A light toy car for hard indoor floors needs tyres that a child stretches over the rims by hand and that put the centre of the axle 26 mm above the floor. The rim is 15 mm wide; measured from its middle plane it has a seat 39 mm across between 5.1 and 7.5 mm on each side, and between the seats a band 40.6 mm across. One tyre carries up to 11.5 N when a hand leans on the car and pulls with up to 2.7 N when the drive stalls, without turning on its rim, and the yearly need is 400,000.

Grip on the floor and a fit by hand both ask for a soft material. TPE is injection moulded like the hard pieces and needs no curing, which suits 400,000 a year.

The outside is 52 mm across and 15 mm wide. Two beads, 2.1 mm wide at their bore of 38.1 mm, sit on the 39 mm seats. That stretches them by 2.4% and holds them against turning. They lie either side of the rim's band, so the tyre can't creep off.

Between the beads the tyre is hollow, with 2.8 mm of material at the crown, so it gives under load. The hollow is 46.4 mm across inside, and the bore must stretch by 22% to strip off the core. A soft TPE does that.

The tread has 30 grooves a side, 2.7 mm wide and staggered. They stop at a plain rib 2.8 mm wide round the middle. The mould parts on that rib, and the grooves of each half draw clear.

The part in FreeCAD (millimetres):

```python
"""Tyre."""

from math import atan2, degrees

import FreeCAD as App
import Part
from FreeCAD import Vector

TYRE_R, TYRE_W, SHOULDER_R, TYRE_WALL = 26, 15, 23.5, 2.3
GROOVES, GROOVE_W, GROOVE_DEPTH, CROWN_RIB = 30, 2.7, 1.1, 2
RIM_R = 19.5
BEAD_SQUEEZE = 0.45

edge, bead, bore = TYRE_W / 2, TYRE_W / 2 - TYRE_WALL, RIM_R - BEAD_SQUEEZE
slope = degrees(atan2(TYRE_R - SHOULDER_R, edge - CROWN_RIB / 2))

tread = Part.Arc(Vector(SHOULDER_R, 0, edge - 0.3), Vector(TYRE_R, 0, 0), Vector(SHOULDER_R, 0, 0.3 - edge))
lower = Part.makePolygon([
    Vector(SHOULDER_R, 0, 0.3 - edge),
    Vector(SHOULDER_R - 1, 0, -edge),
    Vector(bore, 0, 0.2 - edge),
    Vector(bore, 0, -bead),
    Vector(SHOULDER_R - 2, 0, -bead),
])
inside = Part.Arc(Vector(SHOULDER_R - 2, 0, -bead), Vector(TYRE_R - 2.8, 0, 0), Vector(SHOULDER_R - 2, 0, bead))
upper = Part.makePolygon([
    Vector(SHOULDER_R - 2, 0, bead),
    Vector(bore, 0, bead),
    Vector(bore, 0, edge - 0.2),
    Vector(SHOULDER_R - 1, 0, edge),
    Vector(SHOULDER_R, 0, edge - 0.3),
])
profile = Part.Wire([tread.toShape()] + lower.Edges + [inside.toShape()] + upper.Edges)
tyre = Part.Face(profile).revolve(Vector(0, 0, 0), Vector(0, 0, 1), 360)

groove = Part.makeBox(edge + 3, GROOVE_W, 3, Vector(-(edge + 3), -GROOVE_W / 2, 0))
groove = groove.makeFillet(1, [e for e in groove.Edges if e.BoundBox.ZLength > 1])
floor = App.Placement(Vector(TYRE_R - GROOVE_DEPTH, 0, CROWN_RIB / 2), App.Rotation(Vector(0, 1, 0), 90 - slope))
groove = groove.transformed(floor.toMatrix())
flipped = groove.rotated(Vector(0, 0, 0), Vector(1, 0, 0), 180)

grooves = []
for i in range(GROOVES):
    angle = i * 360 / GROOVES
    grooves.append(groove.rotated(Vector(0, 0, 0), Vector(0, 0, 1), angle))
    # the two rows are staggered
    grooves.append(flipped.rotated(Vector(0, 0, 0), Vector(0, 0, 1), angle + 180 / GROOVES))

result = tyre.cut(grooves).removeSplitter()
Part.show(result)
```
